- Keeps the two thin skins of a drone's tail panel in shape and ties them to its spar. Three in each of two panels: 900 a year.
- The panel's chord is 205 mm, the same at every rib, and its section is symmetrical.
- Datum: the trailing edge, on the mid-plane.
- A spar tube, 10 mm outside, passes at 174 mm.
- A web closes the rear; its front face is at 70.2 mm.
- The skins' insides lie 10.2 mm off the mid-plane at 174 mm, 10.3 at 125, 8.4 at 97 and 6.1 at 70.
- Glass tape joins the skins inside the leading edge and needs the first 8 mm behind it.
- A 4 mm servo cable passes along the panel.
- Load: about 8 N for each rib.

Nine hundred a year of one flat shape suits a laser and 3 mm birch plywood. The chord is constant, so a single outline serves all six places, and its symmetry means it cannot go in upside down.

The rib is 126.6 mm long. Its nose is cut off blunt, 8 mm behind the leading edge, to leave room for the tape. Its rear end stops 0.18 mm from the web. Along the skins it keeps a 0.18 mm glue line.

The spar hole is 10.2 mm, a sliding fit with room for glue, and has nearly 5 mm of wood above and below it.

A 56 × 10 mm slot, centred 125 mm ahead of the trailing edge, saves weight and passes the cable. It keeps about 16 mm of wood to the spar hole and at least 3 mm to the skins, ample for 8 N.

The model, in build123d:

```python
"""Tail rib."""

import math
from collections import namedtuple
from build123d import *

Foil = namedtuple("Foil", "x chord taper upper lower skin bond", defaults=[0, 0])  # chord at x and its loss a mm; each side: slope of the rear flank, fullness of the nose; wall and glue line, if hollow
Flap = namedtuple("Flap", "foil start end share horn swing cove")  # control surface: span, hinge's share of the chord, horn's station, degrees each way, nose radii from hinge to panel
THIN_SKIN = 0.75  # tail and control surfaces, whose panels are narrow
BOND = 0.18  # glue line; skins are bonded in their moulds, with an elastic glue
TAPE_NOSE = 8
PLY = 3  # ribs, spars, floors and bulkheads
JOINT_X = 597
EDGE, FLANK = 0.6, 0.62  # half thickness of a trailing edge; share of the chord behind which the flanks are flat
RIB_EASE = (0.015, 0.06)  # shares of their depth that ribs in the outer wing lose along the chord; a tail rib loses none
FLAP_GAP = 0.8
TAIL_CHORD = 205
TAIL_FOIL = Foil(0, TAIL_CHORD, 0, (0.089, 0), (0.089, 0), THIN_SKIN, BOND)
RUDDERVATOR = Flap(TAIL_FOIL, 36, 506, 0.28, 340, 25, 0.8)
TAIL_SPAR_Y = -174
TAIL_SPAR_D = 10
SPIGOT = 10
TAIL_WIRE_Y = -125


def chord(foil, x):
    return foil.chord - foil.taper * (x - foil.x)


def foil_point(foil, c, t, side, wall=0.0):
    """(y, z) on the upper (1) or lower (-1) side of a section of chord c; t runs from the nose to the trailing edge."""
    slope, nose = foil.upper if side > 0 else foil.lower

    def outside(t):
        u = min(t * t / FLANK, 1)
        rise = math.copysign(math.sqrt(u), t) * (3 - u) / 2
        return Vector(c * (t * t - 1), (slope * (1 - t * t) * c + EDGE) * rise + nose * c * t * (1 - u) ** 4)
    way = (outside(t + 1e-4) - outside(t - 1e-4)).normalized()
    point = outside(t) + Vector(way.Y, -way.X) * wall
    return point.X, side * point.Y


def foil_wire(foil, c, place, wall=0.0, tail=0.0):
    """The outline of a section, cut off at tail ahead of the trailing edge; place turns (y, z) into a point."""
    end, edges = math.sqrt(1 - tail / c), []
    for side in (1, -1):
        points = [place(*foil_point(foil, c, end * (k / 20) ** 1.2, side, wall)) for k in range(21)]
        edges.append(Edge.make_spline(points, parameters=[(k / 20) ** 1.2 for k in range(21)]))
    return Wire([edges[0], Edge.make_line(edges[0] @ 1, edges[1] @ 1), edges[1]])


TAIL_X = (RUDDERVATOR.start - FLAP_GAP, RUDDERVATOR.end + FLAP_GAP)
TAIL_WEB_RUN = (TAIL_FOIL, 0.335, TAIL_X[0] + SPIGOT + 0.3, TAIL_X[1] - SPIGOT - 0.3)
foil = TAIL_FOIL
x = 0
holes = [((TAIL_SPAR_Y, 0), TAIL_SPAR_D + 0.2)]
slots = [((TAIL_WIRE_Y, 0), (56, 10))]
tail = TAIL_WEB_RUN[1] * TAIL_CHORD + PLY / 2 + 0.1
nose = TAIL_CHORD - TAPE_NOSE

c, ease = chord(foil, x + PLY), RIB_EASE[bool(nose)] * (x > JOINT_X)
with BuildPart() as web:
    with BuildSketch():
        add(Face(foil_wire(foil, c, lambda y, z: Vector(y, z * (1 - ease * abs(y + (tail if nose else c)) / c)), foil.skin + foil.bond, tail)))
        if nose:
            with Locations((-nose, 0)):
                Rectangle(c, c, align=(Align.MAX, Align.CENTER), mode=Mode.SUBTRACT)
        for at, d in holes:
            with Locations(at):
                Circle(d / 2, mode=Mode.SUBTRACT)
        for at, size in slots:
            with Locations(at):
                RectangleRounded(*size, size[1] / 2 - 1, mode=Mode.SUBTRACT)
    extrude(amount=PLY)

result = web.part
```
